Nine cables and an air hose, a bundle 58 mm across, rise through a robot's hollow vertical axis, and this part keeps the gear grease off them. It turns with the upper casting, ±160° at 114°/s. Depths are from the face of a milled pad on that casting: a recess 88 mm across and 4 deep, then an 80 H7 bore down to 19.5, where it opens into the gear room; the gears begin 25 down. A loose 6 mm clamp plate lies on the face, its hole 79.3 across with two flats 75.3 apart. A fixed 75 x 90 x 8 lip seal sits 236 to 244 down. Between the two, gears spin with 80 mm bores. Rubber inserts for a 69 mm bore protect the cables at both ends. Yearly need: 300.

Inserts and lip seal fix a 69 bore and a 75 outside, a 3 mm wall that clears the spinning gears by 2.5 mm. The lip wears a soft surface, so I turn the part from thick-walled C45 tube and induction-harden it where the seal runs.

The seal only lasts if that land runs true to the 80 mm pilot at the head, so both are ground in one setting. A flange welded on before grinding would run as true, but C45 must be preheated or it cracks beside the weld. Instead, an 87 mm collar drops into the recess and stands 0.1 mm proud, so the clamp plate nips it. Above it, a 79 neck with two flats 75 apart keys the plate and stops the tube turning in its seat.

A groove 76 across in the pilot takes a 2.5 mm O-ring, squeezed to 2 mm in the bore. The tube is 261 long and reaches 6 mm below the lip seal.

With a plain 0.8 mm chamfer the foot could catch and fold the seal's lip when the tube is lowered in: its end would be 73.4 across, where a 75 mm seal needs about 70.5. So the last 5 mm taper from 75 down to 70.5, with the edges rounded, and the full 75 begins 0.6 mm below the seal. The wall thins to 0.75 mm at the end, so the hardening stops above the taper. The lower insert's rim is 75 across and has no taper, so it goes in only once the tube is through the seal.

CAD program (CadQuery, mm):

```python
"""Cable tube. It turns with the upper casting and keeps the gear grease from the cables: an O-ring seals its head, and a lip seal its foot.

z points up; the face that the brief measures depths from is at z = 402, and the tube's foot at z = 152.
"""

import cadquery as cq

LEAD_IN = 0.8
SLIP = 0.04
DECK = 392
TUBE_FACE = DECK + 10
TUBE_SKIM = 92
TUBE_SEAT_STEPS = [(88, 4), (80, 30)]  # the seat's bores as (diameter, depth)
TUBE_D = 75
TUBE_BORE = 69
TUBE_FOOT = 152
TUBE_TIP, TUBE_TAPER = 70.5, 5  # the foot's end and the length of its taper, which opens the seal's lip
TUBE_RING_Z = 389
TUBE_FLANGE_T = 6
TUBE_NIP = 0.1
TUBE_NECK = 79
TUBE_STEPS = [(TUBE_D, 380), (80 - SLIP, TUBE_FACE - TUBE_SEAT_STEPS[0][1]), (87, TUBE_FACE + TUBE_NIP), (TUBE_NECK, TUBE_FACE + TUBE_FLANGE_T + 5)]
TUBE_GROOVE = (TUBE_SEAT_STEPS[1][0] - 4, TUBE_RING_Z - 1.7, TUBE_RING_Z + 1.7)


def stepped(steps, start=0, c=LEAD_IN):
    """The outside of a shaft from (diameter, end) steps, with every outer corner chamfered."""
    profile, z = [], start
    for k, (d, end) in enumerate(steps):
        before, after = steps[k - 1][0] if k else 0, steps[k + 1][0] if k + 1 < len(steps) else 0
        profile += [(d / 2 - c, z), (d / 2, z + c)] if d - before > 2 * c else [(d / 2, z)]
        profile += [(d / 2, end - c), (d / 2 - c, end)] if d - after > 2 * c else [(d / 2, end)]
        z = end
    return profile


groove, start, end = TUBE_GROOVE
neck_start, top = TUBE_STEPS[-2][1], TUBE_STEPS[-1][1]

# the rounded taper takes the place of the foot's chamfer, the first two points of stepped
tube = (
    cq.Workplane("XZ")
    .polyline([(0, TUBE_FOOT), (TUBE_TIP / 2, TUBE_FOOT), (TUBE_D / 2, TUBE_FOOT + TUBE_TAPER), *stepped(TUBE_STEPS, TUBE_FOOT)[2:], (0, top)])
    .close()
    .revolve(360, (0, 0, 0), (0, 1, 0))
)
tube = tube.faces("<Z").edges("%CIRCLE").fillet(0.5)
tube = tube.edges("%CIRCLE").filter(lambda e: abs(e.Center().z - TUBE_FOOT - TUBE_TAPER) < 0.01).fillet(2)

# O-ring groove
tube = tube.cut(cq.Workplane("XY", origin=(0, 0, start)).circle(TUBE_SKIM / 2).circle(groove / 2).extrude(end - start))

# bore
tube = tube.cut(cq.Workplane("XY", origin=(0, 0, TUBE_FOOT)).circle(TUBE_BORE / 2).extrude(top - TUBE_FOOT))

# two flats on the neck
flats = (
    cq.Workplane("XY", origin=(0, 0, neck_start))
    .rarray(TUBE_NECK + TUBE_D / 2, 1, 2, 1)
    .rect(TUBE_NECK - TUBE_D / 2, 2 * TUBE_D)
    .extrude(top - neck_start)
)
result = tube.cut(flats)
```
